- Job: carries a table-mounted robot arm and its two supply sockets. 500 a year.
- Datum: base axis; z = 0 on the floor of the counter's recess, x forward.
- Counter: recess 16 mm deep for up to Ø168; four M8 bolts at 45° and two Ø8 dowels at 90° and 270°, all on Ø146. A trim ring lies on top, so no bolt head may stand above z = 16. Under the ring a gasket, 1.4 mm thick when squeezed, keeps spills out of the recess; its Ø117.4 hole must hug the foot.
- Arm: a steel flange, Ø96.95, rests at z = 19. It has 20 radial M4 threads at z = 24.3 and two 5 mm dowels on Ø89, at 9° and 171°, standing out 5 mm.
- A seal strip wraps a Ø105 surface from z = 19 to 29.
- Sockets screwed in from below: M20 x 1.5 on the axis, M16 x 1.5 at x = 25. Their leads go up the middle.
- M3 screws at x = -18, y = ±5; M5 earth post at x = -67.5.
- Load: 130 N m of tilt, 250 N m in a stop.
- Wet counter.

Nearly every interface is round and on one axis, so the foot is turned from a sawn 6061-T6 blank, then drilled and anodised against spills. Anodised all over, it would fail as an earth: the film insulates the post from the foot, the arm and the sockets' shells. So the M5, M16 and M20 threads, a Ø12 spot round the M5 at z = 16, and the seat at z = 19 with its dowel holes are masked before anodising and stay bare. This bare metal lies under the post, the sockets and the arm's flange or inside the recess, out of the spills' reach.

The flange fills the recess: Ø168 by 16. Counterbores 10 deep sink an M8 head and its washer (9.6 mm) and leave 6 mm under them.

Above it stands a neck, Ø105 outside and Ø97 inside, that slips over the arm's flange. Its 4 mm wall takes the countersunk M4 heads. In a 250 N m stop the plain neck sees 250 000 / 30 900 = 8 MPa. The heads take up to 57% of the circumference, which makes that about 19 MPa, before the holes' notch effect.

The two dowel holes are reamed 0.03 over size in the seat inside the neck, so the arm goes on in one position only.

A well of Ø76 from below leaves a 5 mm floor. It holds both socket threads and gives their hexagons room inside the foot's height.

CAD program (CadQuery, mm):

```python
"""Foot."""

import cadquery as cq

SHOULDER_HEIGHT = 149
BAND, NECK_L = 10, 12  # gap between two painted links, and the neck that bridges it
LEAD_IN, MARK_IN = 0.5, 2.5  # a zero mark stands this far from its seam
RADIAL_Z = -4.7
DOWEL_L = 10
DOWEL_SLIP = 0.03
NECK, FLANGE = 105, 97
RADIAL_M, RADIAL_N = 4, 20
LINK_DOWEL, LINK_PCD = 5, 89
SHOULDER_D, SHOULDER_LONG = 120, 120
FOOT_D, FOOT_T, FOOT_PCD, FOOT_COLLAR = 168, 16, 146, 118  # the foot's flange is let into the counter, flush with its top
FOOT_WELL, FOOT_WELL_H, FOOT_FLOOR, DATA_SOCKET_X = 76, 11, 16, 25
POWER_SOCKET, DATA_SOCKET = 20, 16  # threads; each lead's plug passes its socket's hole
BRACKET_SCREWS = (-18, 5)
EARTH_R = 67.5
CLEARANCE = {4: 4.5, 8: 9}
SUNK = 0.2  # countersunk heads lie this far under the face

BASE_MOUTH = SHOULDER_HEIGHT - SHOULDER_LONG
FOOT_SEAT = BASE_MOUTH - BAND
NECK_PASSAGE = FLANGE - 18
BRACKET_SPOTS = [(BRACKET_SCREWS[0], side * BRACKET_SCREWS[1]) for side in (1, -1)]


def disc(d, z, h):
    return cq.Workplane("XY", origin=(0, 0, z)).circle(d / 2).extrude(h)


def turned_cutter(x, z, profile):
    """An upright cutter at (x, 0, z), from its (diameter, z) profile."""
    points = [(d / 2, h) for d, h in profile]
    return cq.Workplane("XZ", origin=(x, 0, z)).polyline(points).close().revolve(360, (0, 0, 0), (0, 1, 0))


# Flange, collar and neck, with the well under the floor
foot = (
    disc(FOOT_D, 0, FOOT_T).edges(">Z").chamfer(1)
    .union(disc(FOOT_COLLAR, 0, FOOT_SEAT).edges(">Z").chamfer(LEAD_IN))
    .union(disc(NECK, 0, FOOT_SEAT + NECK_L))
    .cut(disc(FLANGE, FOOT_SEAT, NECK_L))
    .cut(disc(NECK_PASSAGE, FOOT_FLOOR, FOOT_SEAT - FOOT_FLOOR))
    .cut(disc(FOOT_WELL, 0, FOOT_WELL_H))
    .faces("<Z or >Z").edges().chamfer(LEAD_IN)
)

# Masked from the anodising, for the earth: the M5, M16 and M20 threads, a spot of 12 round the M5, and the arm's seat with its dowel holes
top = cq.Workplane("XY", origin=(0, 0, FOOT_T))
foot = (
    foot
    .copyWorkplane(top).polarArray(FOOT_PCD / 2, 45, 360, 4).cboreHole(CLEARANCE[8], 17, 10)  # for ISO 4762 M8 on ISO 7089 washers
    .copyWorkplane(top).polarArray(FOOT_PCD / 2, 90, 360, 2).hole(8)  # dowel holes
    .copyWorkplane(top).pushPoints([(-EARTH_R, 0)]).hole(5)  # earth thread
)
floor = cq.Workplane("XY", origin=(0, 0, FOOT_FLOOR))
foot = (
    foot
    .copyWorkplane(floor).pushPoints([(0, 0)]).hole(POWER_SOCKET)
    .copyWorkplane(floor).pushPoints([(DATA_SOCKET_X, 0)]).hole(DATA_SOCKET)
    .copyWorkplane(floor).pushPoints(BRACKET_SPOTS).hole(3)
)

# Countersunk joining screws, round the neck
screw_d = CLEARANCE[RADIAL_M]
head = round(2.24 * RADIAL_M + 2 * SUNK, 2)
screw_depth = (NECK - FLANGE) / 2 + 1
screw = (
    cq.Workplane("XZ", origin=(NECK / 2, 0, BASE_MOUTH + RADIAL_Z))
    .polyline([(0.1 * head, 0), (0.1 * head, 0.6 * head), ((screw_d - head) / 2, screw_d / 2),
               (-screw_depth, screw_d / 2), (-screw_depth, 0)])
    .close()
    .revolve(360, (0, 0, 0), (1, 0, 0))
)
for k in range(RADIAL_N):
    foot = foot.cut(screw.rotate((0, 0, 0), (0, 0, 1), 360 * k / RADIAL_N))

# Two link dowels, unevenly spaced, so that a link goes on in one position only; reamed holes are drilled one millimetre deeper
dowel_d = LINK_DOWEL + DOWEL_SLIP
dowel_depth = DOWEL_L / 2 + 0.5
core = round(dowel_d - 0.2, 1)
dowel = turned_cutter(LINK_PCD / 2, FOOT_SEAT, [
    (0, 0), (dowel_d, 0), (dowel_d, -dowel_depth), (core, -dowel_depth),
    (core, -dowel_depth - 1), (0, -dowel_depth - 1 - 0.18 * core)])
for angle in (180 / RADIAL_N, 180 - 180 / RADIAL_N):
    foot = foot.cut(dowel.rotate((0, 0, 0), (0, 0, 1), angle))

# Zero mark
foot = foot.cut(turned_cutter(SHOULDER_D / 2 + MARK_IN, FOOT_T, [(0, 1), (2.5, 1), (2.5, -0.3), (0, -0.3 - 0.3 * 2.5)]))

result = foot
```
